- Holds the two cut ends of a toothed belt against a flat backing plate.
- Belt: HTD, 3 mm pitch, 15 wide, 1.3 thick without its teeth.
- Datum: backing plate's face x = 0, growing into the belt loop; y from the joint of the ends; z down from the carriage's underside.
- Belt edges at z 8.5 and 23.5; teeth point to +x.
- Backing plate: 32 long, M3 threads through it at y ±12, z 4.3.
- The other strand's teeth begin about 22 away, and screw heads need 3 of that.
- On the X axis the jaw passes the home sensor's fork, which stands inside the loop from x 6.9 on and from z 10 down.
- The bed's surface under it lies at z 27.
- Each end pulls up to 225 N: the 55 N that the belt is set to, and the drive's peak of 170 N.
- Needed: 900 a year, three to a machine.

Friction alone is a poor hold on a steel-cord belt, so the jaw has teeth of its own. Ten grooves at 3 mm pitch take five belt teeth from each end, and 225 N becomes 45 N a tooth.

The grooves are 1.9 mm wide and 1.3 mm deep. They run out at the lower edge, so a cutter enters from the side; their closed ends keep its 0.9 mm radius.

Above the belt a heel stands 1.3 mm proud, exactly the thickness of the belt's back. It meets the backing plate when the M3 screws are tight, so the belt is held at its own thickness and not crushed, and the jaw does not tilt.

The body is 4 mm thick and 32 mm long, and ends 0.5 mm under the carriage. It is milled from 6061 bar, then tumbled and left bare.

CAD program (FreeCAD, mm):

```python
"""Belt jaw. Its grooves take five teeth of each end of the belt; its heel sets the gap for the belt's back.

Here z points up: the carriage's underside is z = 33, and the backing plate's face is x = -12.4.
"""

import FreeCAD as App
import Part
from FreeCAD import Vector

RIGHT = Vector(1, 0, 0)
CLEAR = {3: 3.4, 4: 4.5, 5: 5.5, 6: 6.6, 8: 9}
BELT_PITCH = 3
BELT_Z, BELT_R = (9.5, 24.5), (11.1, 12.4)  # set to 55 N a strand
CARRIAGE_Z = 33
CLAMP_L = 32
JAW_T = 4
JAW_GROOVES = 10
CLAMP_FOOT_Z = 10.5
JAW_SCREWS_Y = (-12, 12)
JAW_SCREW_Z = 28.7


def span(size, middle=0):
    return middle - size / 2, middle + size / 2


def slab(xs, ys, zs):
    """A block between two x, two y and two z."""
    return Part.makeBox(*(abs(b - a) for a, b in (xs, ys, zs)), Vector(min(xs), min(ys), min(zs)))


def holes(spots, way, d, depth):
    """Holes into the face that looks along way."""
    return [Part.makeCylinder(d / 2, depth, Vector(*spot), way * -1) for spot in spots]


def groove(y):
    """A groove for one tooth, with its two upper corners rounded."""
    xs = (face, face + 1.3)
    body = slab(xs, span(1.9, y), (CLAMP_FOOT_Z, BELT_Z[1] + 0.9))
    corners = [e for e in body.Edges
               if e.CenterOfMass.z > BELT_Z[1] and abs(e.CenterOfMass.x - sum(xs) / 2) < 0.01]
    return body.makeFillet(0.9, corners)


face, top = -BELT_R[0], CARRIAGE_Z - 0.5
jaw = slab((face, face + JAW_T), span(CLAMP_L), (CLAMP_FOOT_Z, top))
jaw = jaw.fuse(slab((-BELT_R[1], face), span(CLAMP_L), (BELT_Z[1] + 1.2, top))).removeSplitter()
for k in range(JAW_GROOVES):
    y = (k - (JAW_GROOVES - 1) / 2) * BELT_PITCH
    jaw = jaw.cut(groove(y))
for hole in holes([(face + JAW_T, y, JAW_SCREW_Z) for y in JAW_SCREWS_Y], RIGHT, CLEAR[3], JAW_T + BELT_R[1] - BELT_R[0]):
    jaw = jaw.cut(hole)

result = jaw.removeSplitter()
Part.show(result)
```
